Fourteen magnets spin round the 42 mm stator of a drone motor, and this ring holds them and closes their magnetic circuit. The magnets are N42SH arcs, 18 mm long, 7.5 mm wide and 1.5 mm thick, glued inside with 0.05 mm of adhesive; they must clear the stator by 0.3 mm. At the top the ring fits over a 45.66 mm spigot, which reaches 4.5 mm down from a rim 49.5 mm across; its lowest 2 mm are cut into teeth that stand between the magnets' upper ends. The joint passes 1.5 N m at peak, at up to 8,500 rpm. Rotor mass should stay low. The motors are open to outdoor air. Production takes 2,000 rings a year.

The bore follows from the stack inside it: 42 + 2 x (0.3 + 1.5 + 0.05) = 45.7 mm. Made flush with the 49.5 mm rim, the ring has a 1.9 mm wall, and the question is whether that carries the flux.

The air gap has about 1.3 x 1.5 / 1.82 = 1.07 T. Half a magnet's flux, 3.6 x 18 mm, turns into a section of 1.9 x 24 mm, which gives about 1.5 T, below the knee of mild steel. Magnets of 2 mm would leave 1.4 mm of wall and about 2.2 T, which is saturated. The 24 mm length runs past both ends of the magnets to give the flux that section.

S235 is magnetically soft and turns easily from tube in one chucking, which keeps bore and outside concentric. Paint keeps rust off the outside. The bore stays bare for the glue, so once the magnets are in, a thin coat of epoxy lacquer must cover the steel between them and the 3.5 mm below them, or rust can creep under the bonds. Bonded over the 2.5 mm of spigot above the magnets, the joint sees only about 0.2 MPa at peak torque.

The part in CadQuery (millimetres):

```python
"""Flux ring. z = 0 is the motor's mounting face; the bell's rim seats on the ring's top, at RING_TOP."""

import cadquery as cq

STATOR_D = 42
MAGNET_T = 1.5
AIR_GAP = 0.3
GLUE_GAP = 0.05
RING_BORE = STATOR_D + 2 * (AIR_GAP + MAGNET_T + GLUE_GAP)
BELL_D, RING_Z, RING_TOP, RING_CHAMFER = 49.5, 10, 34, 0.3

ring = (
    cq.Workplane("XY", origin=(0, 0, RING_Z))
    .circle(BELL_D / 2)
    .circle(RING_BORE / 2)
    .extrude(RING_TOP - RING_Z)
    .faces(">Z")
    .edges()
    .chamfer(RING_CHAMFER)
)

result = ring
```
